Along one side of a delivery robot's top tray, goods must not slide off and hands must not meet a raw sheet edge. This part makes that edge.

- The tray is a flat plate, 3 mm thick. Take its edge and its underside as datum.
- Corner guards stand at both ends of the run and leave 261 mm between them. Their feet are 7 mm below the datum and their tops 14 mm above it. Their outer face is 4.5 mm outside the plate's edge at the foot and 4.2 mm at the top, and the rail should look continuous with them.
- Goods of 10 kg that slide in a hard stop push outward with up to 50 N.
- The rim should stand about 10 mm above the tray's surface.
- No screws may show.

One is needed per robot, 500 a year. The same section must also serve the robot's nine other tray edges: with this one about 2 m in each robot, 1,000 m a year.

Ten edges with one section, 1,000 m a year, speak for an extruded profile. I use aluminium 6063-T6 and saw this length to 260.6 mm, which leaves 0.2 mm at each guard.

The wall is 3 mm thick and 20 mm high. It fills the space outside the plate's edge, starts level with the guards' feet and ends 1 mm below their tops, so the rim stands 10 mm above the tray. Its outer face lies 1.2 to 1.5 mm behind that of the guards, a small step that leaves the knocks to them.

A ledge, 12 mm wide and 2 mm thick, reaches under the plate. It sets the height and gives 12 × 260 = 3,100 mm² for adhesive, so no screw shows. The outward push of 50 N spread over that area is 0.016 MPa in shear. At the rim's top it acts 13 mm above the joint and also pries at the glue: 50 × 13 = 650 N mm on 260 × 12² / 6 = 6,240 mm³ makes 0.10 MPa, and 0.9 MPa if a corner of the goods loads only 30 mm of the length. A toughened epoxy carries several times that.

The outer edges, and both edges of the rim, are broken by 0.6 mm where hands touch. The section is open, without a hollow, which keeps the die simple.

The part in FreeCAD (millimetres):

```python
"""Top rail. x runs along it, y inward under the plate, z up.

Origin: the middle of its length, on the outer face, level with its foot; that is 3 mm outside the plate's edge and 7 mm below the plate's underside.
"""

import FreeCAD as App
import Part
from FreeCAD import Vector

RIM_H, RIM_UP, SHELF_T = 20, 10, 3  # a rim's height, what stands above the shelf, and the shelf
TRAY_REAR = 280
TOP_TRAY = (991, -101)
RAIL_T, RAIL_LEDGE, RAIL_LEDGE_T = 3, 12, 2
EDGE_BREAK = 0.6  # on the edges that hands touch
GUARD_L = 60
RAIL_SECTION = [(0, EDGE_BREAK), (EDGE_BREAK, 0), (RAIL_T, 0), (RAIL_T, RIM_H - RIM_UP - SHELF_T - RAIL_LEDGE_T), (RAIL_T + RAIL_LEDGE, RIM_H - RIM_UP - SHELF_T - RAIL_LEDGE_T),
                (RAIL_T + RAIL_LEDGE, RIM_H - RIM_UP - SHELF_T), (RAIL_T, RIM_H - RIM_UP - SHELF_T),
                (RAIL_T, RIM_H - EDGE_BREAK), (RAIL_T - EDGE_BREAK, RIM_H), (EDGE_BREAK, RIM_H), (0, RIM_H - EDGE_BREAK)]
RAIL_END = GUARD_L + 0.2  # from a tray's edge
KEY_NOTCH = (8, 4)  # width and height of a notch for a lead, open to the rail's foot; this rail has none


def side_rail_length(tray):
    return TRAY_REAR - tray[1] - 2 * RAIL_END


length = side_rail_length(TOP_TRAY)
key_lead = None

points = [Vector(-length / 2, y, z) for y, z in RAIL_SECTION]
bar = Part.Face(Part.makePolygon(points + points[:1])).extrude(Vector(length, 0, 0))
if key_lead is not None:
    bar = bar.cut(Part.makeBox(KEY_NOTCH[0], 4 * RAIL_T, KEY_NOTCH[1],
                               Vector(key_lead - KEY_NOTCH[0] / 2, -2 * RAIL_T, 0)))

result = bar
Part.show(result)
```
